- Carries a gear reducer on a machine bed and takes all its loads.
- Datum, mm: bed surface (z up), output axis (y = 0), output shaft shoulder (x rearward).
- Bed: M10 bolts at x 24 and 124, y ±71, tightened from above with a socket.
- Reducer: flat underside at z 34, about 106 wide at x 26 and widening 1° a side rearward. M8 threads at x 36 and 126, y ±44.5, and 6 mm dowels at x 115, y ±44.5. Foot and reducer are joined before they go on the bed.
- The reducer's rear rim starts at x 157 and hangs down to z 15.5. M8 screw heads, 13 across, stand 8 in front of it, the lowest two at y ±27.5, z 23.5.
- Loads: 300 Nm about the output axis, which lies at z 96, and 5,550 N in any direction across the shaft, plus 1,110 N along it, at x −25.
- Light enough for a unit that one man lifts.
- Dusty, dry hall. 5,000 a year.

An upward pull on the shaft lifts the front bolts with 5,550 × 149/100 = 8.3 kN, and the torque adds 300/0.142/2 = 1.1 kN to one of them, so that bolt sees about 5.2 kN from these two. I therefore tie the bolt bosses to the bridge with ribs 7 mm wide, against 4 for the plain walls.

The shape is two low rails joined by a raised bridge, die-cast in A380 and cored from below to save mass. The bridge top is 8 thick where the reducer's screws pass, and their heads sit in the hollow underneath. Two windows of 36 × 40 and a shallow recess lighten the middle.

The underside is relieved by 4 between x 52 and 113, so the foot stands on its ends, near the bolts. Round cut-outs of 33 in the bridge make room for a socket on the rear bolts.  One dowel hole is round and the other a short slot, so both dowels always enter.

The part in CadQuery (millimetres):

```python
"""Foot."""

from math import atan2, degrees, hypot, radians, tan
import cadquery as cq

AXIS_HEIGHT = 96
WALL, DRAFT, CORE_DRAFT, EDGE_R, CORE_R = 4, 1, 2, 2, 1
STOCK = 0.5  # on the machined faces of castings
FRONT_Z = 26
BOTTOM_Y = -62
SIDE = [(53, -29), (55, -25)]
RIM_HOLE_D = 9
FOOT_X = 44.5
RAIL_X = 37
FOOT_SCREW_Z = (36, 126)
FOOT_DOWEL_Z = 115
DOWEL_D = 6
DOWEL_SLOT_W, DOWEL_SLOT_L = 6.02, 7  # 6 F8, for the second dowel
FOOT_ENDS, FOOT_RAIL_Y, FOOT_RAIL_H, FOOT_CORNER = (8, 157), (44, 91.5), 19, 7.5
FOOT_RELIEF, FOOT_RELIEF_H = (52, 113), 4
BED_X, BED_Y, BED_HOLE_D = (24, 124), 71, 11
BRIDGE_END, BRIDGE_H, BRIDGE_LEAN, STRIP_T = 145, AXIS_HEIGHT + BOTTOM_Y, 7, 8
FOOT_BRIDGE_GAP, SOCKET_ROOM_D = 2.5, 33
BRIDGE_CORE, BOLT_RIB_W = (0.8, 27.5, 4), 7  # inset, front and corner radius, thicker where a pull on the shaft lifts the foot
FOOT_WINDOW, WINDOW_PITCH, DECK_RECESS = (36, 40, 5), 46, 3
BED_HOLES = [(x, y) for x in BED_X for y in (BED_Y, -BED_Y)]
FOOT_SCREWS = [(x, z) for x in (FOOT_X, -FOOT_X) for z in FOOT_SCREW_Z]
FOOT_DOWELS = [(x, FOOT_DOWEL_Z) for x in (FOOT_X, -FOOT_X)]


def drafted(sketch, z0, z1, angle=DRAFT, radius=0):
    """The sketch drawn from z0 to z1, narrowing by the angle, with its far end rounded."""
    prism = cq.Workplane("XY", origin=(0, 0, z0)).placeSketch(sketch).extrude(z1 - z0, taper=angle)
    if radius:
        prism = prism.faces(">Z" if z1 > z0 else "<Z").edges().fillet(radius)
    return prism


def pin(d, z0, z1, x=0, y=0, angle=0):
    """A cone that narrows from z0 to z1."""
    height = abs(z1 - z0)
    return cq.Solid.makeCone(
        d / 2, d / 2 - height * tan(radians(angle)), height, cq.Vector(x, y, z0), cq.Vector(0, 0, z1 - z0)
    )


def dowel_seats(pair, z0, z1):
    """A reamed hole locates the piece. A short slot that points at it stops the piece turning, whatever the dowels' distance."""
    (x0, y0), (x1, y1) = pair
    plane = cq.Workplane("XY", origin=(0, 0, z0))
    hole = plane.center(x0, y0).circle(DOWEL_D / 2).extrude(z1 - z0)
    slot = (
        cq.Workplane("XY", origin=(x1, y1, z0))
        .slot2D(DOWEL_SLOT_L, DOWEL_SLOT_W, degrees(atan2(y1 - y0, x1 - x0)))
        .extrude(z1 - z0)
    )
    return hole.union(slot)


def rounded(width, height, radius=3):
    return cq.Sketch().rect(width, height).vertices().fillet(radius).reset()


def foot_deck(inset=0, front=FRONT_Z, radius=EDGE_R):
    """The top of the bridge, which follows the underside of the housing."""
    half, widen = SIDE[0][0], (BRIDGE_END - FRONT_Z) * tan(radians(DRAFT))
    slope = widen / (BRIDGE_END - front)
    x0, x1 = front + inset, BRIDGE_END - inset
    y0, y1 = [half + slope * (x - front) - inset * hypot(1, slope) for x in (x0, x1)]
    points = [(x0, -y0), (x1, -y1), (x1, y1), (x0, y0), (x0, -y0)]
    return cq.Sketch().polygon(points).vertices().fillet(radius).reset()


def rail_plan():
    (x0, x1), (inner, outer), c = FOOT_ENDS, FOOT_RAIL_Y, FOOT_CORNER
    points = [(x0, inner), (x1, inner), (x1, outer - c), (x1 - c, outer), (x0 + c, outer), (x0, outer - c), (x0, inner)]
    return cq.Sketch().polygon(points).vertices().fillet(2.5).reset()


def foot_hollows():
    """What is cored out of the foot from below"""
    (x0, x1), (inner, outer) = FOOT_ENDS, FOOT_RAIL_Y
    low, c = inner + FOOT_CORNER, FOOT_CORNER + WALL * tan(radians(22.5))
    # the round corner of the bridge stays as it is
    bridge_corner = cq.selectors.BoxSelector((BRIDGE_END - 3, 54, -1), (BRIDGE_END + 3, 60, 1))
    channels = (
        cq.Sketch()
        .polygon([
            (x0 + WALL, low),
            (x1 - WALL, low),
            (x1 - WALL, outer - c),
            (x1 - c, outer - WALL),
            (x0 + c, outer - WALL),
            (x0 + WALL, outer - c),
            (x0 + WALL, low),
        ])
        .face(foot_deck(-2.4), mode="s")
        .push([(x, BED_Y) for x in BED_X])
        .circle(BED_HOLE_D / 2 + WALL, mode="s")
        .rect(BOLT_RIB_W, 50, mode="s")
        .reset()
        .push([(x0, BED_Y)])
        .rect(2 * (BED_X[0] - x0), 2 * WALL, mode="s")
        .reset()
        .push([(sum(BED_X) / 2, BED_Y)])
        .rect(WALL, 50, mode="s")
        .reset()
        .clean()
        .vertices(-bridge_corner)
        .fillet(1.2)
        .reset()
    )
    hollows = drafted(channels, -STOCK, FOOT_RAIL_H - WALL, CORE_DRAFT, CORE_R / 2).mirror("XZ", union=True)
    core = drafted(foot_deck(*BRIDGE_CORE), -STOCK, BRIDGE_H - STRIP_T, CORE_DRAFT)
    (r0, r1), lean = FOOT_RELIEF, (FOOT_RELIEF_H + STOCK) / tan(radians(80))
    relief = (
        cq.Workplane("XZ")
        .polyline([(r0, -STOCK), (r1, -STOCK), (r1 - lean, FOOT_RELIEF_H), (r0 + lean, FOOT_RELIEF_H)])
        .close()
        .extrude(outer + 5, both=True)
    )
    return hollows.union(core).union(relief)


def foot_casting():
    x1, inner, c, top = FOOT_ENDS[1], FOOT_RAIL_Y[0], FOOT_CORNER, BRIDGE_H + STOCK
    slope = (
        cq.Workplane("YZ")
        .polyline([(inner, FOOT_RAIL_H / 2), (inner + c, FOOT_RAIL_H), (inner, FOOT_RAIL_H)])
        .close()
        .extrude(x1)
    )
    rails = (
        drafted(rail_plan(), -STOCK, FOOT_RAIL_H, 1.5)
        .cut(slope)
        .faces(">Z")
        .edges()
        .fillet(1)
        .mirror("XZ", union=True)
    )
    foot = drafted(foot_deck(), BRIDGE_H, FOOT_BRIDGE_GAP, -BRIDGE_LEAN)
    for y in (BED_Y, -BED_Y):
        foot = foot.cut(pin(SOCKET_ROOM_D, top, FOOT_RAIL_H, BED_X[1], y, CORE_DRAFT))
    foot = foot.union(rails).cut(foot_hollows())

    middle = (FRONT_Z + BRIDGE_END) / 2
    recess = drafted(
        rounded(BRIDGE_END - FRONT_Z - 3 * WALL, 2 * RAIL_X - WALL), top, BRIDGE_H - DECK_RECESS, 10, CORE_R
    )
    foot = foot.cut(recess.translate((middle, 0, 0)))
    window = drafted(rounded(*FOOT_WINDOW), top, BRIDGE_H - STRIP_T, 5)
    for x in (middle - WINDOW_PITCH / 2, middle + WINDOW_PITCH / 2):
        foot = foot.cut(window.translate((x, 0, 0)))
    return foot


# the underside is machined flat at z = 0
foot = foot_casting().cut(cq.Workplane("XY", origin=(0, 0, -10)).box(400, 400, 10, centered=(True, True, False)))
for d, places in [(BED_HOLE_D, BED_HOLES), (RIM_HOLE_D, [p[::-1] for p in FOOT_SCREWS])]:
    foot = foot.cut(cq.Workplane("XY").pushPoints(places).circle(d / 2).extrude(BRIDGE_H))
foot = foot.cut(dowel_seats([p[::-1] for p in FOOT_DOWELS], 0, BRIDGE_H))

result = foot
```
